Tools are bolted to this piece, the last one of a 12 kg robot arm, so its front follows ISO 9409-1-63-4-M6: four M6 threads and a 6 H7 pin hole on a 63 mm circle, a 40 H7 centring bore and an 80 h8 spigot.

Behind, it joins the wrist's output hub. Count forward from the front face of the output bearing. The hub is 40 mm in diameter, ends at 3.5, and has eight M4 threads on a 29 mm circle. The bearing's inner ring, 40 mm in the bore, must be clamped by your part. A fixed cap with a 45 mm shaft seal surrounds it up to 13; the tool's face belongs at 28. A 4 mm gauge pin must pass through to a hole in the cap, 36.5 mm from the axis.

Peak loads are 56 N m round the axis and 137 N m of bending. Weld spatter and washing water are normal. 400 a year.

Eight small screws on a 29 mm circle carry the whole tool, so the joint decides the inside. They grip where the flange's rear rim meets the bearing, about 21 mm from the axis. For 56 N m by friction each needs 56 / 0.021 / 0.15 / 8 ≈ 2.2 kN, and bending adds up to 4 × 137 / (8 × 0.029) ≈ 2.4 kN on the worst one. High-strength M4 screws hold that, in a steel web. The web is 17.25 mm thick and leaves 12.75 under the heads, three diameters, for stretch.

The rear is a sleeve of 45 mm that fits over the hub. Its rim reaches the bearing's inner ring while the web stays 0.25 mm off the hub's end, so the screws clamp the ring. The same 45 mm surface is the seal's track, another reason for C45.

In front the disc is 84 mm wide and starts at 14, 1 mm clear of the cap. It is 14 mm thick, and the M6 threads run right through. A tool's screws may enter them by 14 mm at most: longer ones run into the fixed cap and its seal, and jam the axis. The screw heads lie below the floor of the 40 mm bore, out of the tool's way. It is turned in C45 and blackened, because paint would spoil the fits. Blackening keeps off rust only while it is oiled, so the piece is oiled when it is fitted and again after washing.

The model, in build123d:

```python
"""Tool flange. z runs forward from the wrist's centre; the front face of the output bearing is at 92."""

import math
from collections import namedtuple
from build123d import *

FLANGE_OUT = 120
NIP = 0.25  # the web stands off the hub's end by this, so that the screws clamp the bearing's ring
LEAD_IN = 0.6  # chamfer on bores and spigots
PITCH = {3: 0.5, 4: 0.7, 5: 0.8, 6: 1, 8: 1.25, 10: 1.5, 12: 1.75, 16: 2}
CLEAR = {3: 3.4, 4: 4.5, 5: 5.5, 6: 6.6, 8: 9, 10: 11, 12: 13.5, 16: 17.5}
COUNTERBORE = {3: 6.5, 4: 8, 5: 10, 6: 11, 8: 15, 10: 18, 12: 20}
ORIGIN = Vector(0, 0, 0)
BACK, FAR, UP = Vector(1, 0, 0), Vector(0, 1, 0), Vector(0, 0, 1)


class View(namedtuple("View", "origin u v n")):
    """A drawing plane: outlines are given along u and v, levels along n."""

    def at(self, u, v, level=0):
        return self.origin + self.u * u + self.v * v + self.n * level

    def spots(self, points, level):
        return [self.at(u, v, level) for u, v in points]


PLAN = View(ORIGIN, BACK, FAR, UP)


def aimed(at, way, toward, turn=0):
    """Stands a piece on a point, with its z along way and its x toward a direction."""
    return Plane(Vector(at), x_dir=toward, z_dir=way).location * Rot(0, 0, turn)


def place(at, way, turn=0):
    """Stands a round piece on a point, with its z along way."""
    return aimed(at, way, FAR if abs(way.X) > 0.1 else BACK, turn)


def polar(radius, angle, centre=(0, 0)):
    return centre[0] + radius * math.cos(math.radians(angle)), centre[1] + radius * math.sin(math.radians(angle))


def ring(pcd, count, start=0, centre=(0, 0)):
    return [polar(pcd / 2, start + 360 * k / count, centre) for k in range(count)]


def chamfered(profile):
    """Points (radius, z) of a turned section given as (diameter, z) or (diameter, z, chamfer)."""
    points, out = [Vector(p[0] / 2, p[1]) for p in profile], []
    for k, p in enumerate(profile):
        neighbours = (points[k - 1], points[(k + 1) % len(points)])
        out += [points[k] + (q - points[k]).normalized() * p[2] for q in neighbours] if len(p) > 2 else [points[k]]
    return [(p.X, p.Y) for p in out]


def section(profile):
    return Face(Wire.make_polygon([(r, 0, z) for r, z in chamfered(profile)]))


def turned(profile, at=ORIGIN, way=UP):
    return Solid.revolve(section(profile), 360, Axis.Z).moved(place(at, way))


class Holes(namedtuple("Holes", "way spots d depth kind head through above pitch", defaults=("drill", None, False, 0, 0))):
    """Drilled, tapped or reamed holes from a face that looks along way; head is a counterbore (diameter, depth), and above how far the metal may rise over the spot."""

    @property
    def drilled(self):
        return self.depth if self.through or self.kind != "tap" else self.depth + 2.5 * self.pitch

    def solids(self):
        profile = [(self.head[0], self.above), (self.head[0], -self.head[1]), (self.d, -self.head[1])] if self.head else [(self.d, self.above)]
        profile.append((self.d, -self.depth))
        if self.drilled > self.depth:
            profile += [(self.d - self.pitch, -self.depth), (self.d - self.pitch, -self.drilled)]
        tool = turned([(0, self.above), *profile, (0, -self.drilled)])
        return [tool.moved(place(spot, self.way)) for spot in self.spots]

    def threads(self):
        return [{"male": False, "d": self.d, "pitch": self.pitch, "from": spot, "to": spot - self.way * self.depth} for spot in self.spots]

    def seats(self):
        """Where the screws' heads bear."""
        return [spot - self.way * (self.head[1] if self.head else 0) for spot in self.spots]


def tapped(way, spots, size, depth, through=False):
    return Holes(way, spots, size, depth, "tap", None, through, 0, PITCH[size])


def clearance(way, spots, size, depth, sunk=0, above=0):
    return Holes(way, spots, CLEAR[size], depth, "drill", (COUNTERBORE[size], sunk) if sunk else None, True, above)


def reamed(way, spots, d, depth, through=False):
    return Holes(way, spots, d, depth, "ream", None, through)


def machine(features):
    """Cuts the features from the part that is being built."""
    for feature in features:
        add(feature.solids(), mode=Mode.SUBTRACT)


CAP_6_AT = 92
CAP_6_TOP = 105
HUB_END = CAP_6_AT + 3.5
HUB_PCD = 29
ZERO_6, ZERO_6_PIN = (-36.5, 0), 4
TOOL_PCD = 63  # ISO 9409-1-63-4-M6: four M6, a 6 H7 dowel hole, a 40 H7 bore and an 80 h8 spigot
TOOL_FLANGE = [(40.02, CAP_6_AT, LEAD_IN), (45, CAP_6_AT, LEAD_IN), (45, CAP_6_TOP + 1), (84, CAP_6_TOP + 1, 0.5), (84, FLANGE_OUT - 6, 0.5), (80, FLANGE_OUT - 6), (80, FLANGE_OUT, LEAD_IN), (40, FLANGE_OUT, LEAD_IN), (40, FLANGE_OUT - 7),
               (0, FLANGE_OUT - 7), (0, HUB_END + NIP), (40.02, HUB_END + NIP)]
TOOL_FLANGE_SCREWS = clearance(UP, PLAN.spots(ring(HUB_PCD, 8, 22.5), FLANGE_OUT - 7), 4, FLANGE_OUT - 7 - HUB_END - NIP, 4.5)
TOOL_FLANGE_CUTS = [TOOL_FLANGE_SCREWS, tapped(UP, PLAN.spots(ring(TOOL_PCD, 4, 45), FLANGE_OUT), 6, FLANGE_OUT - CAP_6_TOP - 1, True), reamed(UP, [Vector(0, -TOOL_PCD / 2, FLANGE_OUT)], 6, 8),
                    reamed(UP, [PLAN.at(*ZERO_6, FLANGE_OUT)], ZERO_6_PIN, FLANGE_OUT - CAP_6_TOP - 1, True)]
profile = TOOL_FLANGE
cuts = TOOL_FLANGE_CUTS

with BuildPart() as piece:
    revolve(section(profile), Axis.Z)
    machine(cuts)

result = piece.part
```
